One pin joins a log grapple's hydraulic cylinder and its timing link to a jaw. All its neighbours have 25 mm bores. From the free face of the collar that locks it, they lie at:

- locking collar, 0 to 20 mm, with an M6 cross screw at 10 mm;
- first ear, 20 to 28 mm;
- the cylinder eye's two bronze bushes, 39 to 59 and 63 to 83 mm;
- second ear, 94 to 102 mm;
- link bush, 102.5 to 122.5 mm;
- third ear, 123 to 131 mm.

The cylinder pushes with 33.4 kN. The link carries up to 43 kN when one jaw is blocked. Eye and link swing on the pin in mud and rain. The whole tool has a mass limit. 500 a year are needed.

Bending under the cylinder decides this pin. Each bush passes on 16.7 kN, 25 mm from the middle of its ear: 417 Nm. With a 16 mm hole through a 24.93 mm pin, that gives 330 MPa. The link adds about 160 MPa in its own short span. Even their sum stays below the 750 MPa or so of quenched and tempered 42CrMo4.

The hole saves almost 0.2 kg. It runs 120 mm deep from the collar's end and stops short of the third ear, where the pin is solid.

The length is 135 mm, so 2 mm shows beyond the collar and beyond the last ear. A 6.6 mm cross hole, 12 mm from the end, takes the locking screw. The pin is turned and drilled, then hardened clear of the cross hole, ground for the bushes and zinc-plated. Both ends have 1 mm chamfers to find the bores.

The part in FreeCAD (millimetres):

```python
"""Base pin. Its collar end is at z = 0, 2 mm outside the collar's free face, and z runs toward the third ear."""

from math import radians, tan
import FreeCAD as App
import Part
from FreeCAD import Vector

LEAD = 1  # lead-in of bores and pins
DRILL_POINT = 118
PIN_BORE = 25
PIN_D = PIN_BORE - 0.07  # e7 under its zinc, in H8
PIN_HOLLOW, PIN_FLOOR, PIN_HOLLOW_L = 16, 8, 120  # the pin is drilled out from its collar end
PLATE_T = 8
EAR_Y, THIRD_EAR_Y = 37, -66  # middle planes
COLLAR_L = 20
LOCK_HOLE = 6.6
PIN_PROUD = 2
COLLAR_Y = EAR_Y + (PLATE_T + COLLAR_L) / 2
LOCK_AT = COLLAR_L / 2 + PIN_PROUD
SHORT_PIN_L = COLLAR_Y + LOCK_AT + EAR_Y + PLATE_T / 2 + PIN_PROUD
LONG_PIN_L = SHORT_PIN_L - THIRD_EAR_Y - EAR_Y


def drilled(d, depth):
    """The room that a drill leaves, with its point."""
    point = d / 2 / tan(radians(DRILL_POINT / 2))
    room = Part.makeCylinder(d / 2, depth)
    return room.fuse(Part.makeCone(d / 2, 0, point, Vector(0, 0, depth)))


def plain_pin(length):
    pin = Part.makeCylinder(PIN_D / 2, length)
    rims = [e for e in pin.Edges if isinstance(e.Curve, Part.Circle)]
    return pin.makeChamfer(LEAD, rims)


def hollow_depth(length):
    return min(length - PIN_FLOOR, PIN_HOLLOW_L)


length = LONG_PIN_L
hollow = PIN_HOLLOW

pin = plain_pin(length)
pin = pin.cut(drilled(hollow, hollow_depth(length)))
pin = pin.cut(Part.makeCylinder(LOCK_HOLE / 2, 2 * PIN_D, Vector(-PIN_D, 0, LOCK_AT), Vector(1, 0, 0)))

result = pin.removeSplitter()
Part.show(result)
```
